- The arm that locks a fan tray behind the lip of its bay.
- Datum: the latch stud's axis, seen from the front.
- The stud is 4 mm with flats 3.2 apart, lying level when open.
- Travel: a quarter turn clockwise, from pointing right to pointing down.
- Stops: a floor 5.1 below the axis when open; a slot's edge 2 left of the axis when shut.
- The lip's edge is 7.5 below the axis, with free depth to 15.5. The lip's rear face is 0.2 behind the pawl's front face at rest, and may be 1 mm further back before the tray is home.
- The slot is 3.7 wide along the axis.
- A leaf spring to the left of the axis needs a flat 5.1 from it at both ends and a corner to climb between them.
- A 7 mm washer backs the pawl; the lip pushes it with 100 N.
- 6,000 a year.

A flat arm with one ground face does all of this, so I stamp it from 2 mm mild steel and zinc plate it.

The arm reaches 13 mm from the axis, which puts 5.5 behind the lip. It is 7.1 wide. The load acts at the lip's edge, 4 mm beyond the washer's rim: 400 N·mm over 7.1 × 2² / 6 = 4.7 mm³ is 85 MPa.

The hub has a square heel with sides 5.1 from the axis. One side rests on the floor when the latch is open, and each in turn lies flat on the leaf. The corner between them, rounded to 1 mm like all the others, has to lift the leaf on the way. The arm's lower edge is 2 from the axis, and meets the slot's edge when shut.

A 12° ramp is ground across the leading corner and takes it down by 1.3 mm. That lets the pawl start behind a lip that stands 1 mm too far back and then draw the tray in.

The model, in OpenSCAD:

```openscad
// Pawl.

$fn = 96;

T = 1.2;
M4 = 4;
LATCH_Z = 7.5;
STUD_AF = 3.2;
PAWL_T = 2;
PAWL_L = 13;
PAWL_EDGE = 2;
PAWL_HUB = LATCH_Z - 2 * T;
RAMP_FROM = 4;
RAMP_TURN = -45;
RAMP_ANGLE = 12;
eps = 0.01;

// An arm with a blunt nose. The hub's square heel stops it on the floor when open, and must lift the detent leaf to leave either end.
module pawl_outline() {
    polygon([
        [-PAWL_HUB, -PAWL_HUB],
        [1, -PAWL_HUB],
        [4, -PAWL_EDGE],
        [PAWL_L, -PAWL_EDGE],
        [PAWL_L, PAWL_HUB - 1.5],
        [PAWL_L - 1.5, PAWL_HUB],
        [-2, PAWL_HUB],
        [-PAWL_HUB, 0]
    ]);
}

module blank() {
    r = PAWL_T / 2;
    linear_extrude(PAWL_T)
        offset(r = r) offset(r = -2 * r) offset(delta = r)
            pawl_outline();
}

module stud() {
    translate([0, 0, -eps])
        linear_extrude(PAWL_T + 2 * eps)
            intersection() {
                circle(M4 / 2 + 0.05);
                square([2 * M4, STUD_AF + 0.1], center = true);
            }
}

// The ramp climbs the bay's lip and draws the tray home
module ramp() {
    rotate([0, 0, RAMP_TURN])
        translate([RAMP_FROM, 0, PAWL_T])
            rotate([0, RAMP_ANGLE, 0])
                translate([-2 * PAWL_L, -2 * PAWL_L, 0])
                    cube([4 * PAWL_L, 4 * PAWL_L, PAWL_L]);
}

difference() {
    blank();
    stud();
    ramp();
}
```
